A magnet in a door latch needs something to hold on to, because the cabinet's front frame is aluminium. That is this part.

Datum: the lower of two tapped M5 holes in the frame's flat face; the other is 52 mm above it. The magnet's face is 15 mm wide and 44 mm tall, centred 28 mm above the datum on the same vertical line. With the door shut it comes to rest 4.76 mm in front of the frame. A 6 mm plunger lands on the same line, 16 mm below the datum, and pushes with up to 130 N to free the magnet. The magnet pulls with 130 N.

The latch body overhead is 22 mm wide and stops 5.5 mm from the frame. To one side, the door's seal touches the frame from 15 mm off the line. Steam and detergent reach the part. 5,000 a year.

The part must attract a magnet and resist steam, which rules out aluminium and ordinary 304 stainless. Type 430 stainless is magnetic and needs no plating that the plunger could wear through.

A flat plate, 4.76 mm thick, fills the distance from frame to magnet and leaves 0.74 mm under the latch body. It is 22 mm wide, like the latch, and so keeps 4 mm from the door's seal.

Its 93 mm length runs from 26 mm below the datum hole to 67 mm above. That covers both the magnet and the plunger's landing point, so the plunger never marks the aluminium.

The two M5 holes are countersunk at 90° to 11.2 mm. The screw heads lie flush and the magnet can seat flat. The plate is laser cut with 3 mm corners, countersunk, and tumbled to take off sharp edges.

CAD program (CadQuery, mm):

```python
"""Strike. The origin is the middle of the lower edge, on the frame's face; y runs up, z toward the magnet. The brief's datum hole is at y = 26."""

import cadquery as cq

STRIKE_T = 4.76
M5_CLEAR = 5.5
LATCH_W = 22
LATCH_L = 93
STRIKE_SCREW_YS = (26, 78)
STRIKE_SINK = 11.2

result = (
    cq.Workplane("XY")
    .box(LATCH_W, LATCH_L, STRIKE_T, centered=(True, False, False))
    .edges("|Z")
    .fillet(3)
    .faces(">Z")
    .workplane(origin=(0, 0, STRIKE_T))
    .pushPoints([(0, y) for y in STRIKE_SCREW_YS])
    .cskHole(M5_CLEAR, STRIKE_SINK, 90)
)
```
